Two antennas need a home at the tail of a small quadcopter, behind its metal plates. 1,000 a year.

Datum: craft centre on the main plate's top face; x left, y back, z up, in mm.
- Two standoffs, 3.5 across and 20 high, stand at (±12, 38). A light board lies across their tops. The plate ends at y = 41.
- Video antenna: a stub 10.5 across and 9 long. Its base is at (0, 54, 10), and it points back and 15 degrees up. Its lead comes out of the base through a cone up to 8.1 wide.
- Receiver antenna: a thin stalk with a 3 mm ferrule, 3.5 long. Its foot is at (-6.5, 44.8, 5), and it leans along (-13.5, 8.6, 19.2). Its plug must pass through the holder.
- The canopy's side walls pass the standoffs with their inner faces at x = ±15.5. They are thin there and need backing against knocks.
- The video transmitter's case stands just ahead of the standoffs, from z = 2 to 16. It is 29 wide, its back face is at y = 35, and its upright corners have a radius of 4.

The antennas are bonded in and must be replaceable. Crashes on grass are routine.

Two seats at odd angles would need slides in a mould, so this part is printed in PETG.

Two sleeves, 5.7 mm outside and 20 mm high, slide over the standoffs. They pass the transmitter's corners with 0.3 mm to spare, so they can't be made thicker there. Their bores are drilled to 3.6 mm after printing. The sleeves are as tall as the standoffs, so the holder is caught between the plate and the light board and needs no screws of its own.

A 2 mm floor and two cheeks, 9 mm high, run back to a ring 13 mm across and 6 mm long. Its seat has 0.15 mm of room round the stub for adhesive, and an 8.5 mm hole behind it takes the cone and the lead. The ring's flanks run down into the cheeks, which support it.

The stalk's ferrule sits in a 3.2 mm hole along its own direction. The hole goes right through, so the plug can pass. A wing on each sleeve, 3.6 mm wide, reaches out to the canopy's wall and backs it.

CAD program (FreeCAD, mm):

```python
"""Antenna holder."""

import math
import FreeCAD as App
import Part
from FreeCAD import Vector

SIDES = (1, -1)
POST_D, TAIL_POST_H = 3.5, 20  # over the knurl
TAIL_POST = (12, 38)
CANOPY_WALL = 1.2
CANOPY_DRAFT = 1
EAVE = 23
CANOPY_PLAN = [(13.6, -59), (13.6, -4.5), (16.4, 11.5), (16.4, 40), (0, 42)]  # half outline at the eaves
MOUNT_PLAY = 0.2
SLEEVE_D, CHEEK_H = 5.7, 9
MOUNT_BORE = POST_D + 0.1  # drilled after printing; the sleeves slide on, and are caught between main plate and LED board
WING_W = 3.6  # a wing on each sleeve backs the canopy's wall against knocks
HOLDER_PLAN = [(12, 38), (12, 42), (10.5, 47), (7.5, 54), (7.5, 60)]
HOLDER_RING_D, HOLDER_RING_L, ANTENNA_Y, ANTENNA_Z, ANTENNA_RISE = 13, 6, 54, 10, 15
ANTENNA_D, ANTENNA_L, FLARE_ANGLE = 10.5, 9, 12
ANTENNA_GLUE = 0.15  # room for the adhesive, round the antenna and under it
STALK_FOOT = (-6.5, 44.8, 5)
STALK_TIP = (-20, 53.4, 24.2)
FERRULE_D = 3


def slope(degrees):
    return math.tan(math.radians(degrees))


def polar(r, degrees):
    return r * math.cos(math.radians(degrees)), r * math.sin(math.radians(degrees))


def both(x, y):
    return [(side * x, y) for side in SIDES]


def mirrored(half):
    """A whole outline from its +x half."""
    return [*half, *((-p[0], *p[1:]) for p in reversed(half) if p[0])]


def flat(points):
    corners = [Vector(*p) for p in points]
    return Part.Face(Part.makePolygon(corners + corners[:1]))


def tail_side(z):
    """The outside of the tail's side wall at that height."""
    return CANOPY_PLAN[-2][0] + (EAVE - z) * slope(CANOPY_DRAFT)


ANTENNA_PLACE = App.Placement(Vector(0, ANTENNA_Y, ANTENNA_Z), App.Rotation(Vector(1, 0, 0), ANTENNA_RISE - 90))
STALK_WAY = Vector(*STALK_TIP) - Vector(*STALK_FOOT)

# the ring's flanks run down into the cheeks
x, y = polar(HOLDER_RING_D / 2 - 0.02, -FLARE_ANGLE)
flare = flat(mirrored([(x, y), (x + (HOLDER_RING_D / 2 - y) * slope(FLARE_ANGLE), HOLDER_RING_D / 2)]))
flare = flare.extrude(Vector(0, 0, HOLDER_RING_L)).transformed(ANTENNA_PLACE.toMatrix())
flare = flare.common(flat(mirrored(HOLDER_PLAN)).extrude(Vector(0, 0, TAIL_POST_H)))

holder = flat(mirrored(HOLDER_PLAN)).extrude(Vector(0, 0, 2))
for x, y in both(*TAIL_POST):
    holder = holder.fuse(Part.makeCylinder(SLEEVE_D / 2, TAIL_POST_H, Vector(x, y, 0))).removeSplitter()
for side in SIDES:  # cheeks from the sleeves to the ring
    outer = [(side * x, y) for x, y in HOLDER_PLAN]
    inner = [(side * x, y) for x, y in ((4, HOLDER_PLAN[-1][1]), (4, 43), (9.5, HOLDER_PLAN[0][1]))]
    holder = holder.fuse(flat(outer + inner).extrude(Vector(0, 0, CHEEK_H))).removeSplitter()
    wing = [(TAIL_POST[0], 0), *((tail_side(z) - CANOPY_WALL, z) for z in (0, CHEEK_H)), (TAIL_POST[0], CHEEK_H)]
    wing = flat([(side * x, TAIL_POST[1] - WING_W / 2, z) for x, z in wing]).extrude(Vector(0, WING_W, 0))
    holder = holder.fuse(wing).removeSplitter()
holder = holder.fuse(Part.makeBox(9, 4, CHEEK_H, Vector(-4.5, ANTENNA_Y + 1, 0))).removeSplitter()
holder = holder.fuse(flare).removeSplitter()
ring = Part.makeCylinder(HOLDER_RING_D / 2, HOLDER_RING_L)
holder = holder.fuse(ring.transformed(ANTENNA_PLACE.toMatrix())).removeSplitter()

for bore in (
    Part.makeCylinder(ANTENNA_D / 2 + ANTENNA_GLUE, 2 * ANTENNA_L, Vector(0, 0, -ANTENNA_GLUE)),
    Part.makeCylinder(ANTENNA_D / 2 - 1, 5, Vector(0, 0, -ANTENNA_GLUE - 5)),
):
    holder = holder.cut(bore.transformed(ANTENNA_PLACE.toMatrix()))
for x, y in both(*TAIL_POST):
    holder = holder.cut(Part.makeCylinder(MOUNT_BORE / 2, TAIL_POST_H + 2, Vector(x, y, -1)))
holder = holder.cut(Part.makeCylinder((FERRULE_D + MOUNT_PLAY) / 2, 6 * STALK_WAY.Length, Vector(*STALK_FOOT) - STALK_WAY * 3, STALK_WAY))

result = holder.removeSplitter()
Part.show(result)
```
